A drone's 175 g battery pack slides forward into the tail and must lock by itself, then release under one thumb. Design the moving latch in the pack's lid; 50,000 a year, used outdoors. Take the foot of its return spring as the datum, x across, y aft, z up. The spring is 4 mm across, 8.4 mm long at rest, and pushes with about 3 N.

The lid has a well 14.1 x 17 mm, centred at y -1.75, with its outer skin near z 10 and its inner face at z 3. Two windows, centred at x ±14 and 4.6 mm wide, run from y -4.6 to -0.9. The aircraft's fixed catches span x 11 to 17 on each side; their front faces stand at y -1 and their undersides at z 4.6. A ledge at z 0 stops the pressed latch, which may travel 1.8 mm. Below the well, two ribs of the lid, at x ±2 to ±3, carry the line of its rear wall, near y 6.8, on down to z -7.8. Facing them, a rib 1.2 mm wide on the pack's lower half, centred at x 0, ends at y 5.25 and reaches from z 0 downward.

Locking without a hand on the latch means that the catches must press it down as the pack goes in. Each of the two barbs therefore has a ramp of about 34° in front and an upright face behind, 0.2 mm from the catch. They overlap the catches by 1.3 mm, so the 1.8 mm stroke frees them with 0.5 mm to spare.

I mould it in one piece in ABS, which is ample for a 175 g pack. The thumb pad is a hollow box with side walls of about 1.2 mm and 0.15 mm play in the well. It stands 0.4 mm proud of the lid, so a thumb finds it. Wings 1.2 mm thick carry the barbs and stop against the lid's inner face.

A pad this short could tilt and jam when pressed at one end, so a leg 8 mm wide reaches 6.6 mm down at the rear and lengthens the guide. A 2.8 mm spigot inside centres the spring.

The model, in build123d:

```python
"""Battery latch, drawn in the aircraft's coordinates: the foot of the spring, the brief's datum, lies at (0, 70, 55.8)."""

import math
from functools import cache
from build123d import *

THIN = 1.2
DRAFT = 1.0
SIDE_DRAFT = 0.6
SPINE = [(-96, 52.2, 24, 50.9), (-74, 59.3, 24, 57), (-52, 63.5, 24, 60.9), (-28, 65.6, 23.5, 63), (-4, 66.4, 23, 63.9),
         (24, 66.8, 23, 64.4), (54, 66.4, 23, 64.3), (84, 64.4, 22.8, 62.6)]  # y, crown z, crease x, crease z
CHAMFER_SLOPE = 1.6
CATCH_Y = 69
CATCH_Z = 60.4
PACK_TOP_Z = 60
LATCH_PAD, LATCH_TRAVEL, LATCH_Z, LATCH_SPRING_Y = [(6.8, 60, 1.5), (6.8, 76.5, 1.5)], 1.8, 57.6, 70
LATCH_LEG_HALF = 4
LATCH_LEG_Z = 51
LATCH_BARB_X = 14
LATCH_SPRING_L = 8.4
CUT, KEEP = Mode.SUBTRACT, Mode.INTERSECT


def tan(degrees):
    return math.tan(math.radians(degrees))


def both(half):
    """A whole outline from its half at +x."""
    return [*half, *((-c[0], *c[1:]) for c in reversed(half) if c[0])]


def oblong(x0, x1, y0, y1, *radius):
    return [(x0, y0, *radius), (x1, y0, *radius), (x1, y1, *radius), (x0, y1, *radius)]


def outline(corners, z=0.0, inset=0.0):
    """The outline at height z, moved inward by inset, with its corners rounded."""
    points, ends, edges = [Vector(c[0], c[1], z) for c in corners], [], []
    for i, corner in enumerate(corners):
        a, b = (points[i] - points[i - 1]).normalized(), (points[(i + 1) % len(points)] - points[i]).normalized()
        left_a, left_b, turn = Vector(-a.Y, a.X), Vector(-b.Y, b.X), math.atan2(a.cross(b).Z, a.dot(b))
        tip, hand = points[i] + (left_a + left_b) * (inset / (1 + a.dot(b))), math.copysign(1, turn)
        if len(corner) < 3:
            ends.append((tip,))
            continue
        radius = max(corner[2] - hand * inset, 0.3)
        run = radius * math.tan(abs(turn) / 2)
        centre = tip - a * run + left_a * (hand * radius)
        ends.append((tip - a * run, centre + (tip - centre).normalized() * radius, tip + b * run))
    for here, there in zip(ends, ends[1:] + ends[:1]):
        edges += [Edge.make_three_point_arc(*here)] if len(here) == 3 else []
        edges.append(Edge.make_line(here[-1], there[0]))
    return Wire(edges)


def tower(corners, *levels):
    """A solid through the outline at several (z, inset)."""
    return Solid.make_loft([outline(corners, *level) for level in sorted(levels)], ruled=True)


def drafted(corners, z0, z1, inset=0.0, draft=DRAFT):
    """An extrusion from z0 that narrows toward z1; with a negative draft it widens."""
    return tower(corners, (z0, inset), (z1, inset + abs(z1 - z0) * tan(draft)))


def plate(corners, z0, z1, inset=0.0):
    return Solid.extrude(Face(outline(corners, z0, inset)), (0, 0, z1 - z0))


def rod(x, y, z0, z1, d, draft=0.0):
    """A round of diameter d at z0 that narrows toward z1; with a negative draft it widens."""
    base, length = Plane((x, y, z0), x_dir=(1, 0, 0), z_dir=(0, 0, z1 - z0)), abs(z1 - z0)
    return Solid.make_cone(d / 2, d / 2 - length * tan(draft), length, base) if draft else Solid.make_cylinder(d / 2, length, base)


def along_x(points, x0=-100.0, x1=100.0):
    """A profile of (y, z), drawn from x0 to x1."""
    return Solid.extrude(Face(Wire.make_polygon([(x0, y, z) for y, z in points])), (x1 - x0, 0, 0))


def mirrored(*solids):
    return [*solids, *(s.mirror(Plane.YZ) for s in solids)]


@cache
def spine(inset=0.0):
    """The crowned back with its two chamfers."""
    sections = []
    for y, crown, x, z in SPINE:
        x, z, crown = x - 0.5 * inset, z - 1.03 * inset, crown - 1.03 * inset
        foot = x + 16 / CHAMFER_SLOPE
        sides = Wire.make_polygon([(x, y, z), (foot, y, z - 16), (foot, y, 15), (-foot, y, 15), (-foot, y, z - 16), (-x, y, z)], close=False)
        sections.append(Wire([Edge.make_three_point_arc((-x, y, z), (0, y, crown), (x, y, z)), *sides.edges()]))
    return Solid.make_loft(sections)


LATCH_STOP_Z = LATCH_Z - LATCH_TRAVEL

top, roof, barb = LATCH_Z + THIN, LATCH_STOP_Z + LATCH_SPRING_L, CATCH_Y - 0.2
with BuildPart() as latch:
    add(drafted(both(LATCH_PAD), LATCH_Z, 68, -0.1, SIDE_DRAFT))
    add(Pos(0, 0, 0.4) * spine(), mode=KEEP)
    add(plate(oblong(-LATCH_BARB_X - 3, LATCH_BARB_X + 3, barb - 4.4, barb + 2.6, 1), LATCH_Z, top))  # wings and barbs
    add(mirrored(along_x([(barb - 3.1, top), (barb, top), (barb, CATCH_Z + 1.3), (barb - 0.6, CATCH_Z + 1.3), (barb - 3.1, PACK_TOP_Z)], LATCH_BARB_X - 2, LATCH_BARB_X + 2)))
    add(drafted(both(LATCH_PAD), LATCH_Z, roof, 1.1), mode=CUT)
    add(rod(0, LATCH_SPRING_Y, roof, roof - 2, 2.8, 3))
    add(drafted(oblong(-LATCH_LEG_HALF, LATCH_LEG_HALF, LATCH_PAD[1][1] - 1.1, LATCH_PAD[1][1] + 0.1), LATCH_Z, LATCH_LEG_Z, 0, SIDE_DRAFT))  # a leg that doubles the guide's length

result = latch.part
```
